- Sixteen stiff coil ends must enter a circuit board all at once. This part lines them up and stays under the board.
- Datum: the top of the insulator's rim, z = 0, on the motor axis. The rim is an octagon, 37.6 centre to flat.
- Wires: 1.05 thick, at (35.3, -6.2) and (31.3, 10.7) from each of eight poles 45° apart. They may stand 1 mm off and end at z 4.4.
- Board: 1.6 thick, 1.35 holes at the same places; the wires must show at least 0.5 above it.
- Eight 2.1 posts at radius 39.15, midway between poles.
- A socket's tails reach 1.6 below the board at one pole: four pins 3 apart at radius 31.5, and two 1.2 pegs at (29.5, ±7.5).
- Inside, keep outside radius 25.3.
- 20,000 a year, beside hot coils.

The wires end at 4.4 and the board takes 1.6, so a 2 mm plate leaves 0.8 mm for solder. It is moulded in PA6-GF30, which stands the heat and forms all the funnels in one shot.

Each funnel opens to 3.2 below and narrows to 1.1 over 1.4 mm. It catches a wire that stands (3.2 - 1.05) / 2 = 1.07 mm off. The throat leaves only 0.025 round the wire, against 0.15 in the board's hole, so a wire that has passed the guide finds the board.

The socket's pins hang into a slot of 12.4 x 3.4 and its pegs into 1.8 holes. They end 1.6 below the board, inside the plate's thickness and off the coils. Slots and holes repeat at all eight poles, so the guide can go on in any of eight positions. Notches 2.2 wide locate it on the posts.

The part in build123d (millimetres):

```python
"""Wire guide. Its sixteen funnels gather the coil ends and hold them under the board's holes; slots and holes clear the phase socket's pins and pegs."""

from build123d import *

POLES = 8
POLE_PITCH = 360 / POLES
RIM = 37.6
GUARD_IN = 26.2
POST_R = 39.15
WIRE_PITCH, LAYER_TURNS = 1.13, (6, 5, 5, 5, 3)  # 24 turns a pole, 0.44 ohm a phase
COIL_OUT = 35.3
COIL_SIDE = 6.2
GUIDE_T, FUNNEL_D, FUNNEL_H, THROAT_D, TAIL_SLOT = 2, 3.2, 1.4, 1.1, (12.4, 3.4)
JUNCTION_NOTCH = 2.2
COIL_ENDS = [(COIL_OUT, -COIL_SIDE), (COIL_OUT - (LAYER_TURNS[-1] + 0.5) * WIRE_PITCH, COIL_SIDE + (len(LAYER_TURNS) - 1) * WIRE_PITCH)]
PHASE_ANGLE = 180
PHASE_R = 31.5
PHASE_PITCH = 3
PHASE_PEGS = [(-1.96, side * 2.5 * PHASE_PITCH) for side in (-1, 1)]  # polarising pegs, as on Molex 43650-0415
PHASE_PEG_ROOM_D = 1.8
MIN_Z = (Align.CENTER, Align.CENTER, Align.MIN)


def turned(point, angle):
    return tuple(Vector(point).rotate(Axis.Z, angle))[:2]


POLE_ANGLES = [PHASE_ANGLE + POLE_PITCH * k for k in range(POLES)]
SLOT_ANGLES = [a + POLE_PITCH / 2 for a in POLE_ANGLES]
WIRE_ENDS = [turned(p, a) for a in POLE_ANGLES for p in COIL_ENDS]


def spun(angles):
    return Locations(*[Rot(0, 0, a) for a in angles])


def octagon(to_flat, radius=0):
    with BuildSketch() as shape:
        RegularPolygon(to_flat, POLES, major_radius=False, rotation=POLE_PITCH / 2)
        if radius:
            fillet(shape.vertices(), radius)
    return shape.sketch


def notched_ring(to_flat):
    """An octagonal ring with a notch for each of the insulator's posts."""
    outline = octagon(to_flat)
    with BuildSketch() as shape:
        add(outline)
        Circle(GUARD_IN, mode=Mode.SUBTRACT)
        with spun(SLOT_ANGLES), Locations((POST_R + 2, 0)):
            SlotCenterToCenter(4, JUNCTION_NOTCH, mode=Mode.SUBTRACT)
    return shape.sketch


outline = notched_ring(RIM)
with BuildPart() as guide:
    with BuildSketch():
        add(outline)
        with spun(POLE_ANGLES), Locations((PHASE_R, 0)):
            SlotOverall(*TAIL_SLOT, rotation=90, mode=Mode.SUBTRACT)
            with Locations(*PHASE_PEGS):
                Circle(PHASE_PEG_ROOM_D / 2, mode=Mode.SUBTRACT)
        with Locations(*WIRE_ENDS):
            Circle(THROAT_D / 2, mode=Mode.SUBTRACT)
    extrude(amount=GUIDE_T)
    with Locations(*WIRE_ENDS):
        Cone(FUNNEL_D / 2, THROAT_D / 2, FUNNEL_H, align=MIN_Z, mode=Mode.SUBTRACT)

result = guide.part
```
